This part carries the coil, core and pins of a 100 kHz switch-mode transformer that lies flat on a circuit board. Axial distances are from the coil's middle.

- Core: two halves, 16.4 thick, 48.7 wide, slide in from the ends. Centre leg 16.3 mm; window 37.0 across and 36.2 long for the pair. The halves must touch.
- Coil: 30 mm wide, up to 4.6 mm deep. Wire ends up to 1.0 mm thick climb beside it.
- Pins: 1.0 mm, knurled to 1.15; two rows 40.64 apart, ten places each at 5.08. Each holds 20 N.
- Solder-dipped wire wraps take 3.0 mm of each pin and must clear the board.
- Two spring clips, 15.5 wide, leg faces 53.9 apart. Each leg has a slot 10.8 wide, from 17.9 to 20.0 mm along the axis, and pulls outward with 25 N.
- UL 94 V-0; 100,000 a year.

The solder dip rules out common thermoplastics, so this is V-0 phenolic, injection moulded with the parting through the tube's axis.

The bore is 17.0 mm at the middle, 0.35 clear of the leg all round, and drafts open to 17.3 so that a slide can leave at each end. With the tube at 19.7 outside, the wall is still 1.2 mm at its thinnest. Where the core passes, the length over the flanges is 35.2, a millimetre less than the window, so the ferrite meets first. The flanges stand 32.7 apart and leave 1.35 mm each side of the coil for the wire ends.

Bosses 3.4 wide on the 5.08 pitch leave slots of about 1.7 for the wires. The pin holes narrow to a straight 1.07 seat that the knurl bites into. Feet of 4.2 keep the wraps 1.2 clear of the board.

Each clip lug is 8 wide and 0.55 high, with a ramp outward and a square face at 17.9. The clip can wander 0.85 each way in its channel, and its slot allows 1.4.

CAD program (CadQuery, mm):

```python
"""Bobbin, drawn from the coil's middle: the coil's axis is Y, and the pins point to +X, toward the board."""

import cadquery as cq
from math import copysign, radians, sqrt, tan

DRAFT, EDGE_R, WALL = 0.5, 0.3, 2.1
SLOPE = tan(radians(DRAFT))
BORE_D, TUBE_D, FLANGE_D = 17.0, 19.7, 35.8
COIL_Y, FLANGE_Y, END_Y = 16.35, 17.6, 27.8
CREST_Y = 18.2  # the flange is thicker beyond the top plate
SEAT_X, SEAT_Y, SEAT_Z, SEAT_OUT_Z = 8.6, 25.0, 25.2, 26.9
SIDE_Z, PLATE_R, RAIL_R = 27.3, 0.6, 1.5
SHELF_X = SEAT_X + WALL
SLOT_X, SLOT_R, BOSS_X, BOSS_Y = 12.2, 1.3, 21.2, 22.4
BOSS_W, NOSE_R, NOSE_Y, NOSE_LEAN = 3.4, 1.4, 18.1, 0.025
POINTED_Z, POINTED_R = 10.0, 1.0
DIMPLE_D, DIMPLE_DEPTH = 1.2, 0.8
FINGER_W, FINGER_H, FINGER_Y, FINGER_R, FINGER_STEP, END_FINGER_Z = 1.6, 3.2, 25.0, 0.7, 0.35, 22.2
BLOCK_IN_Z, BLOCK_Z, BLOCK_R, BLOCK_NOSE_R = 21.2, 27.8, 0.45, 2.2
RECESS_D, RECESS_Y, RECESS_Z = 3.2, 18.6, 25.1
FOOT_H, FOOT_TIP = 4.2, 2.8
LUG_W, LUG_Y, LUG_L, LUG_LAND, LUG_H = 8.0, 17.9, 1.7, 0.3, 0.55
PITCH, ROW_Y, PLACES = 5.08, 20.32, 10
PLACE_Z = [((PLACES - 1) / 2 - n) * PITCH for n in range(PLACES)]
PIN_MOUTH_D = 1.4
PIN_IN = 5.0
PIN_GRIP = 2.9
PIN_HOLE_D = 1.07
KNURL_D = 1.15  # straight, pitch 0.3; over the crests, which alone bite into the phenolic


def across(y):
    """The plane square to the coil's axis at y; it looks toward -Y."""
    return cq.Workplane("XZ", origin=(0, y, 0))


def boss(z, guide):
    """A pin boss; its round nose leans toward the coil's axis to guide the lead; the outer ones are pointed."""
    nose_r = POINTED_R if abs(z) > POINTED_Z else NOSE_R
    nose_y = NOSE_Y - NOSE_R
    half = copysign(BOSS_W / 2, z)
    outline = (
        cq.Sketch()
        .polygon([
            (FINGER_Y, z + half),
            (ROW_Y, z + half),
            (nose_y, z - half + copysign(2 * nose_r, z)),
            (nose_y, z - half),
            (FINGER_Y, z - half),
            (FINGER_Y, z + half),
        ])
        .vertices("<X")
        .fillet(nose_r - 0.1)
    )
    part = (
        cq.Workplane("YZ", origin=(SHELF_X, 0, 0))
        .placeSketch(outline)
        .extrude(BOSS_X - SHELF_X, taper=DRAFT)
        .faces(">X").edges().fillet(EDGE_R)
        .cut(across(END_Y).rect(4 * END_Y, 4 * END_Y).extrude(END_Y - BOSS_Y))
        .union(guide.translate((-FINGER_STEP, 0, z)))
    )
    top = BOSS_X - FINGER_STEP
    root = cq.selectors.BoxSelector(
        (top - FINGER_H - 0.1, BOSS_Y - 0.01, z - FINGER_W / 2 - 0.1),
        (top + 0.1, BOSS_Y + 0.01, z + FINGER_W / 2 + 0.1),
    )
    return part.edges(root).fillet(EDGE_R)


def finger():
    """The wire guide that stands out from a boss."""
    return (
        across(FINGER_Y)
        .center(BOSS_X - FINGER_H / 2, 0)
        .rect(FINGER_H, FINGER_W)
        .extrude(FINGER_Y - BOSS_Y)
        .edges("|Y and <X").fillet(FINGER_R)
        .edges("|Y and >X").fillet(EDGE_R)
        .faces(">Y").edges().fillet(EDGE_R / 2)
    )


def foot():
    """A tapered stand-off that sits on the board."""
    lean = FOOT_H * tan(radians(2 * DRAFT))
    wires = [
        cq.Workplane("YZ", origin=(x, END_Y - less - length / 2, 0)).rect(length, WALL - 2 * less).val()
        for x, length, less in (
            (BOSS_X, END_Y - BOSS_Y - EDGE_R, lean),
            (BOSS_X + FOOT_H, FOOT_TIP, 2 * lean),
        )
    ]
    return cq.Workplane(obj=cq.Solid.makeLoft(wires, True)).edges("not <X").fillet(EDGE_R)


def coil_room():
    """The room between the flanges, which opens by the draft to both sides of the parting."""
    return (
        cq.Workplane("XY")
        .polyline([
            (-END_Y, 0),
            (END_Y, 0),
            (END_Y, COIL_Y + END_Y * SLOPE),
            (0, COIL_Y),
            (-END_Y, COIL_Y + END_Y * SLOPE),
        ])
        .close()
        .extrude(2 * BLOCK_Z, both=True)
    )


def bay_outline(x):
    """The outline at height x of the bay between the end blocks, drafted from the top of the bosses."""
    less = (BOSS_X - x) * SLOPE
    y, z, r = COIL_Y - less, BLOCK_IN_Z - less, BLOCK_NOSE_R + less
    return (
        cq.Workplane("YZ", origin=(x, 0, 0))
        .moveTo(0, -2 * BLOCK_Z)
        .lineTo(y, -2 * BLOCK_Z)
        .lineTo(y, -z - r)
        .tangentArcPoint((y + r, -z), relative=False)
        .lineTo(2 * END_Y, -z)
        .lineTo(2 * END_Y, z)
        .lineTo(y + r, z)
        .tangentArcPoint((y, z + r), relative=False)
        .lineTo(y, 2 * BLOCK_Z)
        .lineTo(0, 2 * BLOCK_Z)
        .close()
        .val()
    )


guide, stand_off, room = finger(), foot(), coil_room()
bosses = [boss(z, guide) for z in PLACE_Z[1:-1]]

# One end is built and then mirrored: first the pin rail with its two solid end blocks
bobbin = (
    across(END_Y)
    .center((SEAT_X + BOSS_X) / 2, 0)
    .rect(BOSS_X - SEAT_X, 2 * SIDE_Z)
    .extrude(END_Y - BOSS_Y)
    .edges("|Y and <X").fillet(RAIL_R)
    .faces(">Y").edges("not >X").fillet(EDGE_R)
)
blocks = (
    across(BOSS_Y)
    .center((SEAT_X + BOSS_X) / 2, 0)
    .rect(BOSS_X - SEAT_X, 2 * BLOCK_Z)
    .extrude(BOSS_Y - COIL_Y)
    .edges("|Y").fillet(BLOCK_R)
)
bobbin = bobbin.union(blocks)

# Top plate and core seat, open for the outer legs
plate = (
    across(END_Y)
    .center(-SEAT_X - WALL / 2, 0)
    .rect(WALL, 2 * SIDE_Z)
    .extrude(END_Y - COIL_Y)
    .edges("|Y").fillet(PLATE_R)
    .faces(">Y").edges().fillet(EDGE_R)
)
seat = across(SEAT_Y).rect(2 * SEAT_X + WALL, 2 * SEAT_OUT_Z).extrude(SEAT_Y - COIL_Y)
pocket = (
    across(END_Y)
    .rect(2 * (SEAT_X + (END_Y - COIL_Y) * SLOPE), 2 * SEAT_Z)
    .extrude(END_Y - COIL_Y, taper=DRAFT)
)
bobbin = bobbin.union(plate).union(seat).cut(pocket)

# Flange, drafted on the coil's side
flange = (
    across(FLANGE_Y)
    .circle(FLANGE_D / 2)
    .extrude(FLANGE_Y - COIL_Y)
    .intersect(cq.Workplane("XY").box(2 * SEAT_X + WALL, 2 * END_Y, 2 * SEAT_Z))
)
chord_x = -SEAT_X - WALL / 2
chord_z = sqrt((FLANGE_D / 2) ** 2 - chord_x**2)
crest = (
    cq.Workplane(cq.Plane(origin=(0, CREST_Y, 0), xDir=(1, SLOPE, 0), normal=(SLOPE, -1, 0)))
    .moveTo(chord_x, chord_z)
    .threePointArc((-FLANGE_D / 2, 0), (chord_x, -chord_z))
    .close()
    .extrude(2 * WALL)
)
bobbin = bobbin.union(flange).union(crest).cut(room)

# Bosses between the end blocks, and the wire channel behind them
bay = cq.Solid.makeLoft([bay_outline(BOSS_X), bay_outline(SLOT_X)], True)
inner_edges = cq.selectors.BoxSelector(
    (SHELF_X, COIL_Y, -2 * BLOCK_Z), (2 * BOSS_X, COIL_Y + 0.3, 2 * BLOCK_Z)
)
bobbin = bobbin.cut(cq.Workplane(obj=bay)).edges(inner_edges).fillet(EDGE_R)
channel = (
    across(END_Y)
    .center(SHELF_X + BOSS_X / 2, 0)
    .placeSketch(cq.Sketch().rect(BOSS_X, 2 * (SIDE_Z - WALL)).vertices().fillet(RAIL_R))
    .extrude(END_Y - BOSS_Y, taper=DRAFT)
)
bobbin = (
    bobbin.cut(channel)
    .edges(cq.selectors.NearestToPointSelector((SLOT_X, BOSS_Y, 0)))
    .fillet(SLOT_R)
)
for part in bosses:
    bobbin = bobbin.union(part)
for s in (1, -1):
    bobbin = bobbin.union(guide.translate((0, 0, s * END_FINGER_Z)))
    bobbin = bobbin.union(stand_off.translate((0, 0, s * (SIDE_Z - WALL / 2))))

# Pin holes and ejector recesses
mouth = (PIN_MOUTH_D - KNURL_D) / 2 / (1 - SLOPE)
pin_hole = (
    cq.Workplane("XY", origin=(BOSS_X, ROW_Y, 0))
    .polyline([
        (0, 0),
        (0, PIN_MOUTH_D / 2),
        (-mouth, PIN_MOUTH_D / 2 - mouth),
        (PIN_GRIP - PIN_IN, KNURL_D / 2 - (PIN_IN - PIN_GRIP) * SLOPE),
        (PIN_GRIP - PIN_IN, PIN_HOLE_D / 2),
        (-PIN_IN, PIN_HOLE_D / 2),
        (-PIN_IN, 0),
    ])
    .close()
    .revolve(360, (0, 0, 0), (1, 0, 0))
)
for z in PLACE_Z:
    bobbin = bobbin.cut(pin_hole.translate((0, 0, z)))
dimples = (
    cq.Workplane("YZ", origin=(BOSS_X, 0, 0))
    .pushPoints([(NOSE_Y, z * (1 - NOSE_LEAN)) for z in PLACE_Z[1:-1]])
    .circle(DIMPLE_D / 2)
    .extrude(-DIMPLE_DEPTH)
)
recesses = (
    cq.Workplane("YZ", origin=(BOSS_X, 0, 0))
    .pushPoints([(RECESS_Y, RECESS_Z), (RECESS_Y, -RECESS_Z)])
    .circle(RECESS_D / 2)
    .extrude(-DIMPLE_DEPTH)
)
bobbin = bobbin.cut(dimples).cut(recesses)

# Ramped lugs for the clip
lug = (
    cq.Workplane("YZ")
    .polyline([
        (LUG_Y, SEAT_OUT_Z),
        (LUG_Y + LUG_L, SEAT_OUT_Z),
        (LUG_Y + LUG_LAND, SEAT_OUT_Z + LUG_H),
        (LUG_Y, SEAT_OUT_Z + LUG_H),
    ])
    .close()
    .extrude(LUG_W / 2, both=True)
)
bobbin = bobbin.union(lug).union(lug.mirror("XY"))

# Winding tube; its bore widens toward the flange
tube = across(FLANGE_Y).circle(TUBE_D / 2).extrude(FLANGE_Y)
bore = (
    cq.Workplane("XY")
    .polyline([
        (0, 0),
        (BORE_D / 2, 0),
        (BORE_D / 2 + FLANGE_Y * SLOPE, FLANGE_Y),
        (0, FLANGE_Y),
    ])
    .close()
    .revolve(360, (0, 0, 0), (0, 1, 0))
)
bobbin = bobbin.union(tube).cut(bore)

result = bobbin.mirror("XZ", union=True)
```
